The pistons of a toy engine are built from two halves closed round the rod's small end. This is the half that houses the rod. Datum: the wrist pin's centre on the seam plane x = 0; z toward the crown.

- Bore: 6.1 mm at its narrowest. It covers z = 3.6 to 14.5 at the bottom of the stroke and -5.2 to 5.7 at the top. At least 7 mm must stay in the bore, and the crown must show by at least 5 mm.
- Rod: 1.2 mm thick, from x = 0.1 to 1.3. Its eye has a radius of 1.8 mm, and it swings 22 degrees each way.
- The other half brings a 1.5 mm wrist pin that reaches x = 2.6, and a 1.8 mm peg, 1.6 long, at z = 9.3. A child presses them in without glue.
- Nothing may hang lower than z = -3, where the crank passes.
- Load: 2.5 N if the engine jams.
- 800,000 a year.

At 800,000 a year this has to fall out of a plain two-part mould. It is an ABS half cylinder parted on its flat face, and every hole opens onto that face.

The diameter is 5.8 mm, 0.3 less than the narrowest bore. The piston runs from z = -2.3 to 11.5. That keeps at least 7.9 mm in the bore at both ends of the stroke and shows 5.8 mm at the top.

The rod's slot is 1.5 mm deep and open across the full width, so the rod swings freely. It ends at z = 2.2, 0.4 mm above the eye. Behind it 1.4 mm of wall is left on the centre line to hold the wrist pin's end.

Both holes have four small ribs with 0.2 mm of interference. They crush on pin and peg, and so hold over the moulding scatter. A pocket inside evens out the wall between the holes, and two shallow grooves outside look like piston rings.

CAD program (FreeCAD, mm):

```python
"""Piston slot half."""

import math
import FreeCAD as App
import Part
from FreeCAD import Vector

SLIP = 0.1  # between its ribs, a hole is this much wider than its peg
GRIP = 0.2  # a peg crushes the ribs in its hole: 0.1 to 0.3 within the mouldings' scatter, while the hole's wall stays clear of it
CRUSH_RIB = 0.3
PEG_D = 1.8
PISTON_D = 5.8
CONROD_T = 1.2
WRIST_D = 1.5
ROD_SLOT = (CONROD_T + 0.3, 2.2)  # its depth, and its top above the wrist pin
SKIRT, CROWN, RING_GROOVES = -2.3, 11.5, (5.8, 7.3)


def socket(d, z, depth):
    """Holes for round pegs, with four ribs that give way before the wall is overstrained."""
    wall, rib = (d + SLIP) / 2, (d - GRIP) / 2
    wall_angle = math.asin(CRUSH_RIB / 2 / wall)
    rib_angle = math.asin(CRUSH_RIB / 2 / rib)

    def point(radius, angle):
        return Vector(0, radius * math.cos(angle), z + radius * math.sin(angle))

    edges = []
    for i in range(4):
        a = i * math.pi / 2
        b = a + math.pi / 2
        edges += [
            Part.Arc(point(rib, a - rib_angle), point(rib, a), point(rib, a + rib_angle)).toShape(),
            Part.LineSegment(point(rib, a + rib_angle), point(wall, a + wall_angle)).toShape(),
            Part.Arc(point(wall, a + wall_angle), point(wall, (a + b) / 2), point(wall, b - wall_angle)).toShape(),
            Part.LineSegment(point(wall, b - wall_angle), point(rib, b - rib_angle)).toShape(),
        ]
    return Part.Face(Part.Wire(edges)).extrude(Vector(depth, 0, 0))


def piston_half():
    """The origin is the wrist pin."""
    r = PISTON_D / 2
    round_r = 0.5
    grooves = [p for z in RING_GROOVES for p in ((r, z - 0.3), (r - 0.3, z), (r, z + 0.3))]
    profile = [(r - round_r, CROWN), (0, CROWN), (0, SKIRT), (r - 0.3, SKIRT), (r, SKIRT + 0.3), *grooves, (r, CROWN - round_r)]
    points = [Vector(0, -u, z) for u, z in reversed(profile)]
    diagonal = round_r * math.sqrt(0.5)
    middle = Vector(0, -(r - round_r + diagonal), CROWN - round_r + diagonal)
    crown_round = Part.Arc(points[-1], middle, points[0]).toShape()
    face = Part.Face(Part.Wire(Part.makePolygon(points).Edges + [crown_round]))
    half = face.revolve(Vector(0, 0, 0), Vector(0, 0, 1), 180)

    half = half.fuse(Part.makeBox(0.9, 1.4, 0.4, Vector(0, -0.7, CROWN))).removeSplitter()

    pocket = Part.makeBox(1.3, 2.8, CROWN - 4.2 - 3.4, Vector(0, -1.4, 3.4))
    corners = [e for e in pocket.Edges if abs(e.BoundBox.XLength - 1.3) < 0.01]
    return half.cut(pocket.makeFillet(0.5, corners))


half = piston_half()
half = half.cut(Part.makeBox(ROD_SLOT[0], 6, ROD_SLOT[1] - SKIRT, Vector(0, -3, SKIRT)))
half = half.cut(socket(WRIST_D, 0, PISTON_D))
half = half.cut(socket(PEG_D, CROWN - 2.2, 1.7))

result = half.removeSplitter()
Part.show(result)
```
